This rod guides the carriage of an analyzer's arm and also gives its drive pinion something to climb along. It is held in 20.02 mm bores through two 12 mm supports, whose middles lie 208 mm either side of the datum at mid-length; an M4 set screw in each support bears on it from the front. Two plain bushings of 20.05 mm bore run on it, each with a 14 mm wide relief facing down. The pinion, module 1 with 20 teeth, sits below with its axis 19 mm under the rod's, and travels from -135 to +157 mm. It pushes with 52 N at most, and the weight of the arm lifts the rod with about 55 N. The bushings are greased, and the arm moves all day at up to 400 mm/s. 1,000 a year.

Guide and rack are one piece, so the teeth are cut into the round rod and the bushings keep its flanks. C45 can be milled soft, then hardened and ground to run on bronze.

The pinion's pitch radius is 10 mm, so the pitch line lies 9 mm from the rod's axis. The teeth go 2.25 mm deep and are 12.6 mm wide at the root, inside the bushings' 14 mm relief. The 102 gaps run from -149 to +169 mm, more than 11 mm past the pinion's travel at either end.

The rod is 428 mm long and ends flush with the supports' outer faces. A flat 1 mm deep at each end, a quarter turn from the teeth, gives the set screws a seat that keeps the teeth square to the pinion.

Across the 404 mm span, 55 N bends it 55 x 404³ / (48 x 205,000 x 6,300) = 0.06 mm. The teeth's 19 N of separating force adds nothing to that: the carriage holds both the pinion and the bushings on either side of it, so what the pinion pushes up, the bushings push back down.

The model, in FreeCAD:

```python
"""X rack rod. Guide and rack in one: along z, with its teeth toward +y."""

import math
import FreeCAD as App
import Part
from FreeCAD import Vector

HINGE_X = 208
ARM_X = -42
X_RANGE = (-137, 155)
SUPPORT_T = 12
X_ROD_D = 20
ROD_FLAT = 1  # at each end of the rack rod; the set screws on these keep its teeth square to the pinion
MODULE = 1
X_TEETH = 20
X_PINION = (44, -(X_ROD_D + X_TEETH * MODULE) / 2 + MODULE)  # x, z


def block(x0, x1, y0, y1, z0, z1):
    return Part.makeBox(x1 - x0, y1 - y0, z1 - z0, Vector(x0, y0, z0))


def spun(*profile):
    """A profile of (diameter, z), revolved about z."""
    points = [Vector(d / 2, 0, z) for d, z in profile]
    section = Part.Face(Part.makePolygon(points + points[:1]))
    return section.revolve(Vector(0, 0, 0), Vector(0, 0, 1), 360)


def rack_gaps(middles):
    """Gaps along x about the pitch line y = 0; the teeth point to +y."""
    half = lambda y: math.pi * MODULE / 4 + y * tan(20)
    low, high = -1.25 * MODULE, 1.2 * MODULE
    gaps = []
    for x in middles:
        points = [
            Vector(x - half(low), low, 0),
            Vector(x + half(low), low, 0),
            Vector(x + half(high), high, 0),
            Vector(x - half(high), high, 0),
        ]
        gaps.append(Part.Face(Part.makePolygon(points + points[:1])))
    return gaps


def tan(a):
    return math.tan(math.radians(a))


HALF = SUPPORT_T / 2
RACK_GAPS = [ARM_X + X_PINION[0] + k * math.pi * MODULE for k in range(round(X_RANGE[0] / math.pi) - 4, round(X_RANGE[1] / math.pi) + 5)]

end = HINGE_X + HALF
rod = spun(
    (0, -end),
    (X_ROD_D - 2, -end),
    (X_ROD_D, -end + 1),
    (X_ROD_D, end - 1),
    (X_ROD_D - 2, end),
    (0, end),
)

pitch_line = App.Placement(Vector(-X_ROD_D, X_ROD_D / 2 - MODULE, 0), App.Rotation(Vector(0, 1, 0), -90))
rod = rod.cut([gap.transformed(pitch_line.toMatrix()).extrude(Vector(2 * X_ROD_D, 0, 0)) for gap in rack_gaps(RACK_GAPS)])

for z in (-HINGE_X, HINGE_X):
    rod = rod.cut(block(X_ROD_D / 2 - ROD_FLAT, X_ROD_D, -X_ROD_D, X_ROD_D, z - HALF, z + HALF))

result = rod
Part.show(result)
```
